- Rides on a stainless Tr16 x 4 screw inside a column and squeezes a coil spring below it. The job is to set a test load by hand.
- Datum: the spring's top end, on the screw's axis.
- Spring: 41 outside, 34.6 inside, up to 200 N.
- Screw: with the nut at the top of its travel, the screw's lower end is 36 mm below the datum. It has a 2.5 mm chamfer.
- Column: 44 mm bore. On one side its wall has an upright slot, 6.2 wide, between radius 22 and 26.5, which must stop the nut turning and end its travel. With the nut at the top, the slot runs from 9.5 mm above the datum to 26.5 mm below, with round ends. Seen from above, it is a quarter turn from the shoulder screws.
- Two shoulder screws, 5 mm shank and 9 mm head, stand 13 mm either side of the axis. The heads rest on the nut 13 mm above the datum; the shanks slide through it.
- Someone may wrench the screw with 4 N m.
- Greased, slow, 30 mm of travel. 40 a year.

Everything sits close round the screw, so I start with the shoulder screws. At 13 mm out, their heads clear the 16 mm thread by 0.5 mm, and their 5.5 mm holes leave 2 mm to the thread's root.

The body is turned phosphor bronze, which runs well on stainless. A 43.6 mm flange, 13 high, guides it in the column with 0.2 mm all round. Below it a 34 mm spigot, 10 long, centres the spring. Together they give 23 mm of nut; less the end chamfers, 4.5 turns carry 200 N at about 0.5 MPa. At the bottom of its travel the nut runs 4 mm past the screw's end, and 3.5 full turns are left, at about 0.65 MPa, still little for greased bronze. The chamfers are 2.5 mm, deeper than the thread, so no feather edge is left.

A radial hole, 10 deep and 0.02 under 6 mm, takes a pressed dowel that reaches into the slot. It keys the nut, stops it at both ends and can serve as a pointer. Wrenching at 4 N m puts about 165 N on it sideways. At the slot's end the thread can turn the same 4 N m into some 2,300 N along the axis, 81 MPa of shear. That force acts in the middle of the column's wall, 2.45 mm outside the flange, and bends the dowel at about 270 MPa. A soft stainless pin can't be trusted with that, so the dowel must be a hardened one.

CAD program (build123d, mm):

```python
"""Load nut."""

from math import radians, tan
from build123d import *

UP = (0, 0, 1)
REAR = (-1, 0, 0)
SIDES = (-1, 1)  # near, far
UNDER = (Align.CENTER, Align.CENTER, Align.MAX)
CLEARANCE = {3: 3.4, 4: 4.5, 5: 5.5, 6: 6.6}
LEAD = 0.4  # lead-in of bores and shaft ends
TIGHT = 0.02
BUSH_LENGTH = 30
BUSH_PITCH = 70
WIPER = 3
KEEPER = 3
GUIDE_Z = 233
GUIDE_HEIGHT = WIPER + BUSH_PITCH + BUSH_LENGTH
GUIDE_TOP = GUIDE_Z + GUIDE_HEIGHT
LIFT = 15
OVERTRAVEL = 6
YOKE_THICK = 14
YOKE_Z = GUIDE_TOP + KEEPER + LIFT + OVERTRAVEL
RAM_CELL_Z = YOKE_Z + YOKE_THICK
RAM_CELL_HEIGHT = 10
COLUMN_TOP = 574
CAP_THICK = 12
COLUMN_BORE = 44
CAP_SPIGOT = 6
CAP_Z = COLUMN_TOP - CAP_THICK
COLLAR = 5
COLLAR_Z = CAP_Z - CAP_SPIGOT - COLLAR
SCREW_PITCH = 4
NUT_FLANGE = 13
NUT_SPIGOT = 10
SPRING_PILOT = 34
SEAT_HEIGHT = 10
TIE_D = 5
TIE_LENGTH = 80
TIE_Y = 13
SEAT_Z = RAM_CELL_Z + RAM_CELL_HEIGHT
NUT_Z = SEAT_Z + SEAT_HEIGHT + TIE_LENGTH - NUT_FLANGE


def at(point, way=UP, across=None):
    """A place whose z points the given way."""
    return Location(Plane(point, x_dir=across, z_dir=way))


def facing(way, points):
    return Locations(*[at(point, way) for point in points])


def outline(corners, plane=Plane.XY):
    """A polygon through (x, y, corner radius)."""
    turning = sum(a[0] * b[1] - a[1] * b[0] for a, b in zip(corners, corners[1:] + corners[:1]))
    with BuildSketch(plane) as sketch:
        Polygon(*[corner[:2] for corner in (corners if turning > 0 else corners[::-1])], align=None)
        for x, y, radius in corners:
            if radius:
                fillet(sketch.vertices().sort_by_distance((x, y, 0))[0], radius)
    return sketch.sketch


def half_section(points):
    """A section through (radius, z), to be revolved about z."""
    return outline([(r, z, 0) for r, z in points], Plane.XZ)


def drilled(d, depth):
    Cylinder(d / 2, depth, align=UNDER, mode=Mode.SUBTRACT)


FLANK = 15
NUT_CORE = 12
NUT_ROOT = 16.5
NUT_GROOVE = 1.4
RUN_OUT = 2.5  # the thread ends in chamfers that reach past its root


def thread_groove(root, crest, width, start, turns):
    """Cuts a trapezoidal groove whose middle crosses +x at the height start."""
    mouth = crest + (0.5 if crest > root else -0.5)
    spread = width / 2 + abs(mouth - root) / 2 * tan(radians(FLANK))
    section = half_section([(root / 2, -width / 2), (mouth / 2, -spread), (mouth / 2, spread), (root / 2, width / 2)])
    with BuildPart(mode=Mode.PRIVATE) as turn:
        with BuildLine():
            Helix(SCREW_PITCH, SCREW_PITCH, root / 2)
        sweep(section, is_frenet=True)
    for k in range(turns):
        with Locations((0, 0, start + k * SCREW_PITCH)):
            add(turn.part, mode=Mode.SUBTRACT)


SCREW_TURNS = 31
SCREW_START = -5 - SCREW_TURNS * SCREW_PITCH
NUT_RADIUS = COLUMN_BORE / 2 - 0.2
NUT_OUTSIDE = [(SPRING_PILOT / 2 - LEAD, -NUT_SPIGOT), (SPRING_PILOT / 2, LEAD - NUT_SPIGOT), (SPRING_PILOT / 2, 0), (NUT_RADIUS - 0.5, 0), (NUT_RADIUS, 0.5), (NUT_RADIUS, NUT_FLANGE - 0.5), (NUT_RADIUS - 0.5, NUT_FLANGE)]
NUT_INSIDE = [(NUT_CORE / 2 + RUN_OUT, NUT_FLANGE), (NUT_CORE / 2, NUT_FLANGE - RUN_OUT), (NUT_CORE / 2, RUN_OUT - NUT_SPIGOT), (NUT_CORE / 2 + RUN_OUT, -NUT_SPIGOT)]
NUT_TURNS = 8
NUT_START = (COLLAR_Z + SCREW_START + SCREW_PITCH / 2 - NUT_Z) % SCREW_PITCH - 4 * SCREW_PITCH

with BuildPart() as nut:
    revolve(half_section(NUT_OUTSIDE + NUT_INSIDE), Axis.Z)
    thread_groove(NUT_ROOT, NUT_CORE, NUT_GROOVE, NUT_START, NUT_TURNS)
    with facing(REAR, [(-NUT_RADIUS, 0, NUT_FLANGE / 2)]):
        drilled(6 - TIGHT, 10)
    with facing(UP, [(0, side * TIE_Y, NUT_FLANGE) for side in SIDES]):
        drilled(CLEARANCE[TIE_D], NUT_FLANGE + NUT_SPIGOT)  # the shoulder screws slide here

result = nut.part
```
